A robot's wrist turns between two cheeks on a pair of angular contact bearings, each held by a flanged sleeve. One of these pieces goes under each sleeve's flange, and the two together centre the wrist and set the bearings' preload. The flange is 84 mm across, in an 86 mm recess; the sleeve's spigot is 70 mm, and twelve M3 screws on a 78 mm circle, the first at 15°, pass through. The gap is nominally 1 mm but is measured on every wrist, and has to be matched within 0.01 mm. Side loads stay under 1 kN. Each arm takes two, so 600 are needed a year.

Twelve screws clamp the flange, so the shim has to support it all the way round. It is a full ring, 84 mm outside and 70.6 mm inside, with twelve 3.4 mm holes. The bore clears the spigot by 0.3 mm all round and leaves the centring to the sleeve's own seat. At the holes 1.3 mm of metal remains outside and 2 mm inside, which is enough for a piece that is only squeezed.

It is laser cut from hard spring steel, 0.5 mm over its nominal 1 mm, and ground on both faces to the measured gap. Taking more off one shim than the other moves the wrist sideways; taking the same off both raises the preload.

The model, in CadQuery:

```python
"""Sleeve shim. One under each sleeve: together they centre the wrist body and preload its bearings"""

import cadquery as cq

SLEEVE_SHIM = 1
CLEAR = {3: 3.4, 4: 4.5, 5: 5.5, 6: 6.6, 8: 9, 10: 11, 12: 13.5, 20: 22}
CUP_OD = 70  # strain wave set, size 20

result = (
    cq.Workplane("XY")
    .circle(42)
    .circle(CUP_OD / 2 + 0.3)
    .extrude(SLEEVE_SHIM)
    .cut(
        cq.Workplane("XY")
        .polarArray(78 / 2, 15, 360, 12)
        .circle(CLEAR[3] / 2)
        .extrude(SLEEVE_SHIM)
    )
)
```
